- Closes the rear of a battery cabinet on an outdoor machine, and lets charging gas out.
- Datum: top face of the cabinet's floor, at mid-width.
- Sides: 3 mm aluminium sheet, inner faces 614 mm apart. The floor runs to the cabinet's rear edge, so this piece can stand on it.
- Top: the cabinet's rim is 445 mm above the datum and must be level all round, because a soft seal lies on it. The lid's flange hangs 24 mm down outside.
- Inside: two 12 V, 60 Ah lead-acid batteries, whose rear faces are 39 mm away. They are held by other parts and do not load this one.
- Gas: at least 8 cm² of opening low down and as much near the top.
- Rain and mud; the cabinet is welded and painted.
- One per year.

Nothing pushes on this wall, so it only has to close the cabinet, stiffen it and breathe. I use 3 mm 5052-H32 sheet, the same thickness as its neighbours, which makes even welds. It is a flat laser-cut blank.

At 614 x 445 mm it fits between the sides, stands on the floor and ends level with the rim, so the seal has a continuous edge.

Hydrogen rises, and fresh air must come in below. Two rows of three 20 mm holes give 3 x 314 = 942 mm² each, or 9.4 cm². The lower row is 51 mm above the floor. The upper row is 54 mm below the rim, so the holes begin 44 mm down and the lid's 24 mm flange doesn't cover them. The lower row opens into the gap behind the batteries, the upper one above them.

Rain can get in through these holes, and the floor has no drain. Behind a plate with whole corners, water would stand 41 mm deep, up to the lower row. So the blank has a 10 x 10 mm notch in each lower corner, left open in welding. The notches begin at the floor's top face, and with the machine level the water runs out over the floor's rear edge.

The part in build123d (millimetres):

```python
"""Battery case back. X points up, Y across and Z to the rear; the origin is on the inner face at mid-width, 221 mm above the cabinet's floor."""

from typing import NamedTuple
from build123d import *

UP = (0, 0, 1)
BACK = (0, 1, 0)
FRONT = (0, -1, 0)
ON_FLOOR = (Align.CENTER, Align.CENTER, Align.MIN)
BOTH = (-1, 1)
GLAND_THREAD = 20
CLINCH = {4: (5.4, 7.9, 2), 5: (6.4, 8.7, 2), 6: (8.7, 11, 4)}  # self-clinching nuts for sheet: shank, body, its height


class Bore(NamedTuple):
    """A drilled hole. d is its finished size (a thread's core), depth its full-size length, sink its countersink."""
    at: tuple
    along: tuple
    d: float
    depth: float
    tap: float = 0
    pitch: float = 0
    thread: float = 0
    reamed: bool = False
    flat: bool = False
    sink: float = 0


class Plate(NamedTuple):
    """A laser-cut plate on z = 0. Corners are (x, y) or (x, y, radius); cut holes are (x, y, d)."""
    t: float
    corners: tuple
    cut: tuple = ()
    bores: tuple = ()


class Case(NamedTuple):
    """A folded box on z = 0, open upward: a U with its walls at +-w/2, and an end plate at +-l/2. Bores are for the U."""
    l: float
    w: float
    h: float
    bores: tuple = ()


def clinched(at, along, size):
    return Bore(at, along, CLINCH[size][0], CASE_T + 1)


def rectangle(length, width, radius=0, x=0, y=0):
    return tuple((x + i * length / 2, y + j * width / 2, radius) for i, j in ((-1, -1), (1, -1), (1, 1), (-1, 1)))


def facing(point, way, across=None):
    """A place at point with its Z along way."""
    return Location(Plane(origin=point, x_dir=across, z_dir=way))


def spot(place, point):
    return tuple(round(v, 4) for v in (place * Pos(*point)).position)


def heading(place, way):
    return tuple(round(v, 7) for v in ((place * Pos(*way)).position - place.position).normalized())


def seen_from(place, bores):
    """Bores of the assembly, as the piece at that place has them."""
    back = place.inverse()
    return tuple(b._replace(at=spot(back, b.at), along=heading(back, b.along)) for b in bores)


ALONG_Y = Rot(0, 0, 90)
BAR = 40
BOTTOM_Z = 590
BAY_FROM = BOTTOM_Z + BAR
CASE_T = 3
LID_SCREW_DROP = 15
PAD_T = 6


def lid_screws(case):
    """On the walls, as (x, side)."""
    count = 2 if case.l < 800 else 4
    return [((case.l - 90) * (k / (count - 1) - 0.5), s) for k in range(count) for s in BOTH]


def lid_holes(box):
    return tuple(clinched((x, s * box.w / 2, box.h - LID_SCREW_DROP), (0, -s, 0), 5) for x, s in lid_screws(box))


def gland_hole(at, out):
    return Bore(at, tuple(-v for v in out), GLAND_THREAD + 0.5, CASE_T + 1)


BATTERY_X = 360
BATTERY_FRONT = -1125
BATTERY_FLOOR, BATTERY_MOUTH = BAY_FROM + PAD_T, Case(250, 620, 448)
BATTERY_MOUTH_PLACE = Pos(BATTERY_X, BATTERY_FRONT + BATTERY_MOUTH.l / 2, BATTERY_FLOOR) * ALONG_Y
BATTERY_PLACE = facing((BATTERY_X, BATTERY_FRONT, BATTERY_FLOOR + BATTERY_MOUTH.h / 2), BACK, UP)
MASTER_SWITCH = (584, BATTERY_FRONT, 1006)
BATTERY_GLANDS = [((BATTERY_X + s * BATTERY_MOUTH.w / 2, y, z), (s, 0, 0)) for s, y, z in ((-1, -947, 900), (1, -1093, 860))]  # minus, plus
BATTERY_CASE = Case(BATTERY_MOUTH.h, BATTERY_MOUTH.w, BATTERY_MOUTH.l,
                    seen_from(BATTERY_PLACE, [gland_hole(MASTER_SWITCH, FRONT), *(gland_hole(*g) for g in BATTERY_GLANDS)])
                    + seen_from(BATTERY_MOUTH_PLACE.inverse() * BATTERY_PLACE, lid_holes(BATTERY_MOUTH)))
BATTERY_VENTS = tuple((s * 170, 40 * k, 20) for s in BOTH for k in (-1, 0, 1))  # 9 cm2 low and high, for the charging gas
BATTERY_DRAIN = 10  # a square notch in each lower corner lets rain out; it stays open in welding
BATTERY_CASE_BACK = Plate(CASE_T, rectangle(BATTERY_CASE.l - CASE_T, BATTERY_CASE.w - 2 * CASE_T, 0, CASE_T / 2), BATTERY_VENTS)


def drill(bores):
    """Sinks the holes into the part that is being built; a twist drill leaves its point."""
    for b in bores:
        steps = [(b.tap / 2, -1), (b.tap / 2, b.thread), (b.d / 2, b.thread)] if b.tap else [(b.d / 2, -1)]
        if b.sink:
            steps = [(b.sink / 2 + 1, -1), (b.d / 2, (b.sink - b.d) / 2)]
        tip = b.depth + (0 if b.flat else 0.3 * b.d)
        plane = Plane(origin=b.at, z_dir=b.along)
        with BuildSketch(Plane(origin=b.at, x_dir=plane.x_dir, z_dir=-plane.y_dir)) as half:
            Polygon((0, -1), *steps, (b.d / 2, b.depth), (0, tip), align=None)
        revolve(half.sketch, Axis(b.at, b.along), mode=Mode.SUBTRACT)


def outline(corners, plane=Plane.XY):
    """A polygon; a third number rounds that corner."""
    with BuildSketch(plane) as sketch:
        Polygon(*(c[:2] for c in corners), align=None)
        for x, y, radius in (c for c in corners if len(c) > 2 and c[2]):
            fillet(sketch.vertices().sort_by_distance((x, y, 0))[0], radius)
    return sketch.sketch


plate = BATTERY_CASE_BACK

with BuildPart() as part:
    extrude(outline(plate.corners), plate.t, dir=UP)
    for x, y, d in plate.cut:
        with Locations((x, y)):
            Cylinder(d / 2, plate.t, align=ON_FLOOR, mode=Mode.SUBTRACT)
    drill(plate.bores)
    for x, y, _ in plate.corners[::3]:  # the two that stand on the floor
        with Locations((x, y)):
            Box(2 * BATTERY_DRAIN, 2 * BATTERY_DRAIN, 4 * plate.t, mode=Mode.SUBTRACT)

result = part.part
```
